At the foot of a pallet wrapper's mast, one of these stands on each side, to brace the mast sideways and to carry the rubber buffer that ends the film carriage's downward travel. Measured from the mast's axis, the tube's side face is at 55 mm and the steel base plate ends at 100 mm. A fillet weld runs round the tube's foot. The buffer is 20 mm across with an M6 x 10 stud; its axis is at 68 mm, and it must sit 79 mm above the base plate. The carriage can press down with 2.4 kN, and the mast's foot sees about 170 N m sideways. It works in a dry hall. We need 300 a year.

A thick plate on edge can brace the mast and seat the buffer in one piece. I cut it by laser from 20 mm S235, because the buffer is 20 mm across and then rests on the edge over its full width. The top edge is flat from 55 to about 82 mm, so it also holds the buffer lengthwise, from 58 to 78 mm.

The M6 thread goes 12 mm deep into the middle of that edge, with about 7 mm of steel on either side. It is drilled and tapped before welding, because afterwards the mast's wall stands only 13 mm from the thread's axis and leaves no room to turn a drill chuck or a tap wrench. A screw in the thread keeps the spatter out.

Below, the plate widens to 98 mm, just inside the base plate's edge, which gives the mast a broader stance against the sideways moment. The inner lower corner is cut off by 8 mm, so that the gusset passes over the weld round the tube. The buffer's load runs down almost beside the mast's wall, and hardly bends the plate.

The part in CadQuery (millimetres):

```python
"""Mast gusset, lying flat: x runs out from the mast's axis, y up from the base plate, z through the thickness."""

import cadquery as cq

PITCH = {3: 0.5, 4: 0.7, 5: 0.8, 6: 1, 8: 1.25, 10: 1.5, 12: 1.75}
DECK_Z = 268
MAST_W = 110
BASE_T = 12
MAST_Z = DECK_Z + BASE_T
GUSSET_T, BUMP, BUMP_Y = 20, (20, 18), 68
LIFT_DOWN = 205
SLIDE_Z = 597
GLIDE_T = 15
GUSSET_TOP = SLIDE_Z - GLIDE_T - LIFT_DOWN - BUMP[1]


def blind_threads(body, places, d, depth):
    """Tapped blind holes: the core is drilled three pitches deeper and ends in the drill's point."""
    core, end = (d - PITCH[d]) / 2, depth + 3 * PITCH[d]
    tool = (
        cq.Workplane("XY")
        .polyline([(0, 0), (d / 2, 0), (d / 2, -depth), (core, -depth), (core, -end), (0, -end - 0.6 * core)])
        .close()
        .revolve(360, (0, 0), (0, 1))
    )
    for place in places:
        body = body.cut(tool.translate(place))
    return body


half, top = MAST_W / 2, GUSSET_TOP - MAST_Z
gusset = (
    cq.Workplane("XY")
    .polyline([(half + 8, 0), (98, 0), (98, 25), (BUMP_Y + 16, top), (half, top), (half, 8)])
    .close()
    .extrude(GUSSET_T)
    .edges(cq.selectors.NearestToPointSelector((98, 25, GUSSET_T / 2)))
    .fillet(10)
    .edges(cq.selectors.NearestToPointSelector((BUMP_Y + 16, top, GUSSET_T / 2)))
    .fillet(3)
)
gusset = blind_threads(gusset, [(BUMP_Y, top, GUSSET_T / 2)], 6, 12)

result = gusset
```
